- Last link of a small robot arm: grippers bolt to it, and it turns ±180°.
- Tool face: ISO 9409-1-25-4-M4. That means four M4 on a 25 mm circle, a centring recess 16 H7 and a 4 mm pin hole on the same circle.
- Datum: this face, distances backward.
- The wrist's nose begins at 6 mm. Two 6803 bearings (17 mm bore, inner ring 19.9 mm across) sit in it at 6 to 11 and 17 to 22 mm.
- Motor shaft: 6 mm with a flat, its tip at 8.5 mm. The motor's own face features begin at 26.5 mm. Its mounting plate begins at 23.5 mm, with a 22 mm hole round the shaft.
- A key can reach in at 14 mm. A home magnet, 4 mm across and 2 mm thick, sits at the same depth.
- Load: 1 kg, up to 50 mm in front of the face; torque 0.4 N m.
- Classroom use, grippers often changed. Yearly need 100.

Grippers are changed often, so the threads are cut in metal: 6061-T6 aluminium, turned in one piece with the journal.

The standard fixes the face's pattern. A 35 mm disc leaves 3 mm outside the M4 threads. It is 5 mm thick, which gives seven turns of thread and 1 mm of air to the nose. The threads run right through, so a gripper's screws may reach in 5 mm at most: past 6 mm they jam on the front bearing or the nose. Each gripper keeps its own stock screws, at most 5 mm longer than the thickness under their heads. The recess is 4 mm deep.

A 19.5 mm step closes that gap and bears on the front bearing's inner ring only. The 17 mm journal runs through both bearings, and a circlip in a groove at 22 mm holds the flange in. The bearings' middles are 11 mm apart. With the load 58.5 mm ahead of the first, the second carries 9.81 × 58.5 / 11 = 52 N.

The 6 mm bore takes 16 mm of the motor's shaft. The M3 set screw and the magnet's pocket lie at 14 mm, between the bearings. The magnet's edges stand 0.2 mm above the round journal, so the front bearing goes on before the magnet is glued in.

Journal and motor bore are turned in one chucking, so the motor isn't strained. Anodising protects the face; the fits are masked.

CAD program (build123d, mm):

```python
"""Tool flange. Its face, on z = 0, is to ISO 9409-1-25-4-M4; its shoulder and a circlip hold it in its bearings."""

import math
from typing import NamedTuple
from build123d import *

FOREARM = 228.9
FLANGE_REACH = 55
LEAN = 31
DROOP = 15
FOLD = 90 + LEAN + DROOP
SHOULDER_ENDS, ELBOW_ENDS, PITCH_ENDS = (-120, 120), (-FOLD, 130), (-165, 165)  # from upright and stretched
LEAD_IN = 0.5  # chamfer on shafts and seats
FOOT_H = 17
PLATE_T = 5
PLATE_TOP = FOOT_H + PLATE_T
SPACER_H, RING_H = 5, 10
RING_Z = PLATE_TOP + SPACER_H
DRUM_Z = RING_Z + RING_H
ROOT_Y = (-36, 41)
FAR_ARM_Y = 53
ELBOW_FRONT = -82
SPINDLE_MAGNET_Z = 21
FORE_REAR = FOREARM + ELBOW_FRONT - 1
WRIST_HALF = 25
TOOL_SET_Z = 14
TOOL_PCD, TOOL_RECESS, TOOL_PIN = 25, (16, 4), 4  # ISO 9409-1-25-4-M4
SPINDLE = [(51, 4), (28, 3), (25, 7), (24.5, 40), (20, 7), (19, 1.3), (20, 9.7)]
TOOL_FLANGE = [(35, 5), (19.5, 1), (17, 16), (16.2, 1.1), (17, 1.4)]
MAGNET = (4, 2)
WAIST_HOME, SHOULDER_HOME, ELBOW_HOME, PITCH_HOME = (-38, 0), (-14, -44), (-19, -27), (20, -17)


class Motor(NamedTuple):
    side: float
    length: float
    holes: float  # square of the four screw holes
    hole_d: float  # tapped up to 3, more goes through the flange
    hole_depth: float
    pilot: float
    pilot_h: float
    shaft_d: float
    shaft_l: float
    head: float = 0  # length of a planetary head
    head_d: float = 0  # of a round head; a square one has the motor's side
    mouth: int = 1  # its socket opens toward the shaft, or toward the rear

    @property
    def socket(self):
        """The mouth of its keyed socket, on the flat at +x; z points out of it."""
        middle = HEADER_SET - self.head - self.length
        return facing((self.side / 2 + HEADER[1] / 2, 0, middle + self.mouth * HEADER[2] / 2), Z * self.mouth, Y)


MOTOR_TOOL = Motor(28, 32, 23, 2.5, 4, 22, 2, 6, 20, 24)  # NEMA 11
HEADER = (12.4, 5.8, 7)
HEADER_SET = 8.5
ADD = Mode.ADD
CUT = Mode.SUBTRACT
DOWN = (Align.CENTER, Align.CENTER, Align.MAX)
X, Y, Z = Vector(1, 0, 0), Vector(0, 1, 0), Vector(0, 0, 1)


def facing(at, way, x_dir=None):
    """A place whose z points along way."""
    return Location(Plane(at, x_dir=x_dir, z_dir=way))


def across(x, y, z, way, turn=0):
    """A place on an axis along y; its z points to the side way, its x is turned by turn from +x toward +z."""
    return facing((x, y, z), Y * way, (math.cos(math.radians(turn)), 0, math.sin(math.radians(turn))))


def circle(pcd, count, start=0):
    return [(pcd / 2 * math.cos(a), pcd / 2 * math.sin(a)) for a in (math.radians(start + 360 * k / count) for k in range(count))]


def length(steps):
    return sum(step for _, step in steps)


def rod_x(d, xs, spots=((0, 0),), mode=ADD):
    with Locations(*[(sum(xs) / 2, y, z) for y, z in spots]):
        Cylinder(d / 2, abs(xs[1] - xs[0]), rotation=(0, 90, 0), mode=mode)


def rod_z(d, zs, spots=((0, 0),), mode=ADD):
    with Locations(*[(x, y, sum(zs) / 2) for x, y in spots]):
        Cylinder(d / 2, abs(zs[1] - zs[0]), mode=mode)


def seat(place, d, depth):
    """A bore with a lead-in, going down from a place."""
    with Locations(place):
        Cylinder(d / 2, depth, align=DOWN, mode=CUT)
        Cone(d / 2, d / 2 + LEAD_IN, LEAD_IN, align=DOWN, mode=CUT)


def shaft_outline(steps, edge=LEAD_IN):
    """(radius, z) along a stepped shaft; only its two ends are chamfered."""
    radii, points, z = [0, *(d / 2 for d, _ in steps), 0], [], 0
    for k, (d, step) in enumerate(steps):
        r = d / 2
        start, end = (edge if r - other > 1.5 * edge and not other else 0 for other in (radii[k], radii[k + 2]))
        points += [(r - start, z), (r, z + start)][not start:] + [(r, z + step - end), (r - end, z + step)][:1 + bool(end)]
        z += step
    return points


def turn(steps, bore=0, edge=LEAD_IN):
    """Revolves a stepped shaft about z; a bore, if one is given, runs through and is chamfered at both ends."""
    r, top = bore / 2, length(steps)
    inside = [(r + edge, top), (r, top - edge), (r, edge), (r + edge, 0)] if bore else [(0, top), (0, 0)]
    with BuildSketch(Plane.XZ, mode=Mode.PRIVATE) as half:
        Polygon(*shaft_outline(steps, edge), *inside, align=None)
    revolve(half.sketch, Axis.Z)


def magnet_pockets(link, piece=Pos()):
    """For a link's home magnets, in a piece that has this place in it."""
    with Locations(*[piece.inverse() * place for on, place in MAGNETS if on == link]):
        Cylinder(MAGNET[0] / 2 + 0.05, MAGNET[1], align=DOWN, mode=CUT)


SPINDLE_AT = facing((FORE_REAR - SPINDLE[0][1], 0, 0), X, Y)
FLANGE_AT = facing((-FLANGE_REACH, 0, 0), X, Y)
MAGNETS = [
    ("turret", Rot(0, 0, 180) * facing((*WAIST_HOME, DRUM_Z), -Z)),
    *[("upper arm", Rot(0, -end, 0) * across(SHOULDER_HOME[0], ROOT_Y[0], SHOULDER_HOME[1], -1)) for end in SHOULDER_ENDS],
    *[("elbow", Rot(0, -end, 0) * across(-ELBOW_HOME[1], FAR_ARM_Y - 1, ELBOW_HOME[0], 1)) for end in ELBOW_ENDS],
    ("forearm", SPINDLE_AT * facing((-SPINDLE[3][0] / 2, 0, SPINDLE_MAGNET_Z), -X)),
    *[("wrist", Rot(0, -end, 0) * across(PITCH_HOME[0], WRIST_HALF, PITCH_HOME[1], 1)) for end in PITCH_ENDS],
    ("flange", FLANGE_AT * facing((-TOOL_FLANGE[2][0] / 2, 0, TOOL_SET_Z), -X))]

with BuildPart() as flange:
    turn(TOOL_FLANGE)
    rod_z(MOTOR_TOOL.shaft_d, (0, length(TOOL_FLANGE)), mode=CUT)
    seat(facing((0, 0, 0), -Z), *TOOL_RECESS)
    rod_z(4, (0, TOOL_FLANGE[0][1]), circle(TOOL_PCD, 4, 45), CUT)  # M4
    rod_z(TOOL_PIN, (0, TOOL_FLANGE[0][1]), circle(TOOL_PCD, 1, 90), CUT)
    rod_x(3, (0, 10), [(0, TOOL_SET_Z)], CUT)  # M3
    magnet_pockets("flange", FLANGE_AT)

result = flange.part
```
